The middle of three beam sections carries a picking carriage along a row of columns and must fill 4800 mm between two column axes, less a 1 mm joint shared with its neighbours. Counted from its middle, it rests on pads 210 mm long across the beam at ±630, ±970 and ±2230 mm; two rail strips, each 50 mm wide, are welded on top 170 mm apart, and cable trays hang on its rear face from M6 screws 53 mm below mid-height at −1915, −1035, −315, 565, 1285 and 2165 mm. The carriage weighs 310 kg with its load and overhangs the front with 2 kN m; ten sections are built a year.

The carriage hangs ahead of the beam, so twist matters as much as bending. An open section would turn under 2 kN m; a closed tube resists it. The section is a 250 × 150 × 6 mm tube of S355, sawn to 4799 mm.

The width comes from the top. The two rail strips reach 110 mm to each side of the middle, and the tube is flat to 113 mm inside its 12 mm corners. The 210 mm pads also fit underneath.

The longest gap between pads is 1260 mm. There 310 kg bends the tube with 3040 × 1.26 / 4 = 0.96 kN m, about 4 MPa, and the sag is below 0.1 mm. The twist shears the walls with about 2 × 10⁶ / (2 × 244 × 144 × 6) = 5 MPa. The size therefore serves straight running and room for the rails, not strength.

Six M6 threads in the rear wall take the trays.

The model, in CadQuery:

```python
"""Middle beam."""

import cadquery as cq


def row(count, pitch, middle=0):
    """Evenly spaced places about a middle."""
    return [middle + (k - (count - 1) / 2) * pitch for k in range(count)]


LANE_PITCH = 1600
LANE_X = dict(enumerate(row(7, LANE_PITCH), 1))
COLUMN_X = -690
BEAM_W, BEAM_H, BEAM_WALL, BEAM_R = 250, 150, 6, 12
BEAM_Z = 3358
BEAM_GAP = 1
TRAY_L = 1100
TRAY_Z = 3285
TRAY_END = -40
TRAY_OPEN = 170
TRAY_XS = [LANE_X[1] + COLUMN_X + TRAY_END + k * LANE_PITCH for k in range(8)]
TRAY_SCREW_Z = 95
TRAY_SCREWS = (25 - TRAY_L, -TRAY_OPEN - 25)


def middle_of(span):
    return sum(span) / 2


def within(span, points):
    """Those points that lie on a span of the beam, counted from its middle."""
    return [(x - middle_of(span), y) for x, y in points if span[0] < x < span[1]]


span = (LANE_X[3] + COLUMN_X + BEAM_GAP / 2, LANE_X[6] + COLUMN_X - BEAM_GAP / 2)
middle = BEAM_Z + BEAM_H / 2
length = span[1] - span[0]
trays = [(x + u, TRAY_Z + TRAY_SCREW_Z - middle) for x in TRAY_XS for u in TRAY_SCREWS]

inside = (
    cq.Workplane("XY")
    .box(length, BEAM_W - 2 * BEAM_WALL, BEAM_H - 2 * BEAM_WALL)
    .edges("|X")
    .fillet(BEAM_R - BEAM_WALL)
)
screws = cq.Workplane("XZ").pushPoints(within(span, trays)).circle(6 / 2).extrude(-BEAM_W)

result = (
    cq.Workplane("XY")
    .box(length, BEAM_W, BEAM_H)
    .edges("|X")
    .fillet(BEAM_R)
    .cut(inside)
    .cut(screws)
)
```
